Lower half of a slide-in battery for a toy quadcopter. A child changes it without tools but must not reach the cell. Datum: craft's centre, ground z 0, tail +x, mm.

- Bay: floor z 3.7, 23.3 wide, stops at x −13.8, mouth at x 29.3, where the floor ends at x 27.7.
- The bay's floor has a sprung tongue with a window 4.2 long and 6 wide, rear edge x 26. The battery must lock there and come out with 10 N at most.
- Upper half meets it at z 6.3 and reaches up to z 12.5: 22.8 wide from x −13.8 to 30.1, then a head 33.4 wide to x 35.2. Its walls are 1.05, with a step 0.5 deep inside.
- Inside: soft cell 35 × 20 × 6 from x −4.5 aft, a 3 mm circuit ahead of it, and a socket 8.8 wide and 4.5 long at the front, which takes the plug's push.
- 200,000 a year.

The two halves must be joined for good, so both are ABS and are welded ultrasonically. A tongue 0.5 mm wide locates this half in the other's step and melts there. A flat one, 0.5 mm high, would fill the step with nothing left to melt, and the halves would not weld. So its top slopes up at 45° to a ridge along the inner edge (the energy director), from 0.3 mm high on the outside to 0.7 mm at the tip, which is 0.1 mm wide. The tip holds the halves 0.2 mm apart until it melts down to 0.5 mm and they close. At first the tongue's outer side stands only 0.1 mm into the step, so the welding fixture must keep the halves in line.

A catch under the floor, 5 mm wide and 1.2 deep, drops into the window. Its ramp is 30° going in and 45° coming out, so it slides home easily and needs more to withdraw, an estimated 7 N. Three ribs under the head, 18 mm wide, give a thumb its hold. They deepen toward the tail, from 0.6 to 1.6 mm, and the lowest still clears the ground by 2.1 mm.

A partition behind the socket takes the push of the plug, which would otherwise reach the soft cell. Two cheeks keep the socket square. A second partition behind the cell leaves 0.6 mm of play at each end for a pouch at the top of its tolerance.

Everything draws straight, with the partitions up and the catch and thumb ribs down.

CAD program (build123d, mm):

```python
"""Battery base."""

import math
from build123d import *

TUB_WALL = 1.1
RIB = 1.2
PACK_WALL = 1.05
ROOT = 0.3  # how far a rib or boss is sunk into the wall that carries it
INSIDE_R = 0.25
RIB_DRAFT = 0.6
SHUT_OFF = 3
BELLY = 2.6
FLOOR = BELLY + TUB_WALL
PACK_X = -13.8
PACK_HALF = 11.4
PACK_Z = FLOOR
PACK_SEAM = 6.3
PACK_TOP = 12.5
PACK = [(PACK_X, PACK_HALF, 1.2), (30.1, PACK_HALF, 0.3), (30.1, 16.7, 0.5), (34.1, 16.1, 2.5), (35.2, 0, 120)]
PACK_FLOOR, PACK_EDGE, PACK_TONGUE = PACK_Z + PACK_WALL, 0.4, 0.5
DIRECTOR = (0.7, 0.4)  # the tongue's ridge as moulded: height of the tip, and of the slope outside it; it melts down to PACK_TONGUE
CELL_X = -4.5
CELL = (35, 20, 6)
CELL_PLAY = 0.6  # at each end; its room is 39.1 x 20.6 x 6.7, for a pouch at the top of its tolerance that swells a tenth
SOCKET_L, SOCKET_W, SOCKET_NOSE_W = 4.5, 8.8, 7
LATCH_X = 26
CATCH_W, CATCH_L, CATCH_H, CATCH_IN, CATCH_OUT = 5, 3.7, 1.2, 30, 45  # the pack's catch, and its ramps going in and coming out (about 7 N)
GRIPS, GRIP_W = [(29.8, 0.6), (31.7, 1.1), (33.6, 1.6)], 18  # ribs under the pack's head, by which a thumb draws it: (x, height)


def tan(degrees):
    return math.tan(math.radians(degrees))


def plan(half, inset=0.0, z=0.0):
    """The face inside a half outline and its mirror image, moved in by inset, at height z."""
    corners = [(x, -y, r) for x, y, r in half if y] + half[::-1]
    points, spots = [Vector(x, y) for x, y, _ in corners], []
    for k, (_, _, r) in enumerate(corners):
        a, b = (points[k] - points[k - 1]).normalized(), (points[(k + 1) % len(points)] - points[k]).normalized()
        inward = (a + b).rotate(Axis.Z, 90) / (1 + a.dot(b))
        spots.append((points[k] + inward * inset, r and max(r - math.copysign(1, a.cross(b).Z) * inset, min(r, 0.6))))
    with BuildSketch() as face:
        Polygon(*(p for p, _ in spots), align=None)
        for p, r in spots:
            if r:
                fillet(face.vertices().sort_by_distance(p)[0], r)
    return face.face().moved(Location((0, 0, z)))


def rib(x, y, length, width, start, end, angle=0, draft=RIB_DRAFT):
    """A rib, or the steel of a notch, that thins from its root at z = start to length x width at z = end."""
    grow = 2 * abs(end - start) * tan(draft)
    with BuildPart() as part:
        for z, more in ((start, grow), (end, 0)):
            with BuildSketch(Plane.XY.offset(z)):
                with Locations((x, y)):
                    Rectangle(length + more, width + more, rotation=angle)
        loft(ruled=True)
    return part.part


def sides(shape):
    return [shape, shape.mirror(Plane.XZ)]


def pack_half(end, wall=0.0):
    """One half of the pack from its seam to z = end; with wall, the room in it."""
    way = math.copysign(1, end - PACK_SEAM)
    with BuildPart() as half:
        loft([plan(PACK, wall - bool(wall) * tan(RIB_DRAFT), PACK_SEAM - way * bool(wall)),
              plan(PACK, wall + (abs(end - PACK_SEAM) - wall) * tan(RIB_DRAFT), end - way * wall)], ruled=True)
        edges = half.edges().group_by(Axis.Z)[-1 if way > 0 else 0]
        fillet(edges, INSIDE_R if wall else PACK_EDGE)
    return half.part


def socket_notch(more=0.0):
    return rib(PACK_X + 0.3, 0, 2, SOCKET_NOSE_W + 0.2 + 2 * more, PACK_SEAM - 1, PACK_TOP - PACK_WALL - 0.3 + more, draft=SHUT_OFF)


inside = PACK_HALF - PACK_WALL - 0.1
with BuildPart() as base:
    add(pack_half(PACK_Z))
    with BuildPart() as tongue:  # it locates the upper half; its ridge, the energy director, melts into the step
        tip, slope = DIRECTOR
        extrude(plan(PACK, PACK_WALL - PACK_TONGUE, PACK_SEAM), amount=tip)
        chamfer(tongue.edges().group_by(Axis.Z)[-1], slope)
        add(socket_notch(), mode=Mode.SUBTRACT)
    add(pack_half(PACK_Z, PACK_WALL), mode=Mode.SUBTRACT)
    # partitions behind the cell and behind the socket, and the socket's cheeks
    add(rib(CELL_X + CELL[0] + CELL_PLAY + PACK_WALL / 2, 0, PACK_WALL, 2 * inside - 2.4, PACK_FLOOR - ROOT, PACK_SEAM + 1.5))
    add(rib(PACK_X + SOCKET_L + PACK_WALL / 2 + 0.1, 0, PACK_WALL, SOCKET_W + 2, PACK_FLOOR - ROOT, PACK_TOP - PACK_WALL - 0.3))
    add(sides(rib(PACK_X + PACK_WALL + 2.4, (SOCKET_W + RIB) / 2 + 0.15, 2.4, RIB, PACK_FLOOR - ROOT, PACK_SEAM + 1)))
    with BuildSketch(Plane.XZ):  # the catch that drops into the latch's window
        with Locations((LATCH_X, PACK_Z)):
            Polygon((0, ROOT), (-CATCH_L, ROOT), (-CATCH_L, 0), (CATCH_H / tan(CATCH_IN) - CATCH_L, -CATCH_H), (-CATCH_H / tan(CATCH_OUT), -CATCH_H), (0, 0), align=None)
    extrude(amount=CATCH_W / 2, both=True)
    add([rib(x, 0, PACK_WALL - 0.1, GRIP_W, PACK_Z + ROOT, PACK_Z - height, draft=SHUT_OFF) for x, height in GRIPS])

result = base.part
```
